The stem is the swivel axis of a trailing caster on a robot mower. It also tells the mower when it is lifted, by dropping under its own weight. 60,000 a year, in wet grass.

Heights in mm from the underside of the caster's fork:

- The fork has a 7.82 bore, 12 long, and must stay fixed to the stem.
- Above it the stem turns and slides in two plastic bushes, nominally 8 in bore, which close up slightly when pressed in. They reach from 12 to 41.
- It drops exactly 4, then is held.
- A 6 x 3 magnet sits on its upper end, with its lower face at 48. The roof is at 53.
- Below the fork, 4 is free above the tyre.
- Loads at the wheel: 90 N upward, 20 behind the axis, and 30 N sideways at the ground, 80 below the datum.

Free fall matters more here than a close fit, so the shank is 7.9 mm, which leaves play in an 8 mm bush even when it has closed up a little. The same diameter is a 0.08 mm press in the fork, but that alone won't keep the fork fixed: it is moulded in glass-filled nylon, and tolerance, creep and moisture can use up the 0.08 mm. So a straight knurl is rolled from 2 to 10 mm above the head. Over its crests it is 8.1 mm, 0.28 mm more than the bore, so that it bites in the fork, and it ends 2 mm short of the lower bush.

Bending is worst at the lower bush. The sideways load gives 30 x 92 = 2.8 N m and the upward one 90 x 20 = 1.8 N m, together 3.3 N m, or 68 MPa on 7.9 mm. In the knurl's roots, 7.6 mm across, the same moment would give 76 MPa. Stainless 304 takes that and does not rust in the bushes. Cold heading from wire forms the 13 mm head in the same piece, only 2 mm thick, so it clears the tyre.

A 7 mm groove starts 45 mm above the head for a retaining clip. The clip lands on the upper bush after 4 mm. The end is at 48 mm, with a 6.9 mm flat inside its chamfer for the magnet.

CAD program (build123d, mm):

```python
"""Caster stem."""

from build123d import *

FORK_Z = 80
STEM_D = 7.9
STEM_DROP = 4
STEM_TOP_Z = 128
SOCKET_TOP_Z = 120
STEM_CLIP = (7, 14, 0.9)
KNURL_ZS, KNURL_D, KNURL_DEEP, KNURL_TEETH = (2, 10), 8.1, 0.25, 40  # straight, rolled; it bites in the fork's bore


def turned(section, at=(0, 0)):
    """A solid of revolution about an upright axis, from its section (radius, z)."""
    return Pos(*at) * Solid.revolve(Face(Wire.make_polygon([(r, 0, z) for r, z in section])), 360, Axis.Z)


def pin_section(d, grip, head, clip, tail):
    """A headed pin along z from under its head, with the groove of a DIN 6799 clip after grip."""
    r, groove, end = d / 2, clip[0], grip + clip[2] + 0.05
    return [(0, -2), (head / 2 - 0.4, -2), (head / 2, -1.6), (head / 2, 0), (r, 0), (r, grip), (groove / 2, grip), (groove / 2, end), (r, end), (r, grip + tail - 0.5), (r - 0.5, grip + tail), (0, grip + tail)]


STEM_GRIP = SOCKET_TOP_Z + 1 + STEM_DROP - FORK_Z
STEM_SECTION = pin_section(STEM_D, STEM_GRIP, 13, STEM_CLIP, STEM_TOP_Z - FORK_Z - STEM_GRIP)

with BuildPart() as stem:
    add(turned(STEM_SECTION))
    (start, end), r = KNURL_ZS, KNURL_D / 2
    add(turned([(0, start), (r, start), (r, end), (0, end)]))
    with BuildSketch(Plane.XY.offset(start)):  # the grooves between the knurl's teeth
        with PolarLocations(r, KNURL_TEETH):
            Polygon((-KNURL_DEEP, 0), (0.05, -KNURL_DEEP - 0.05), (0.05, KNURL_DEEP + 0.05), align=None)
    extrude(amount=end - start, mode=Mode.SUBTRACT)

result = stem.part
```
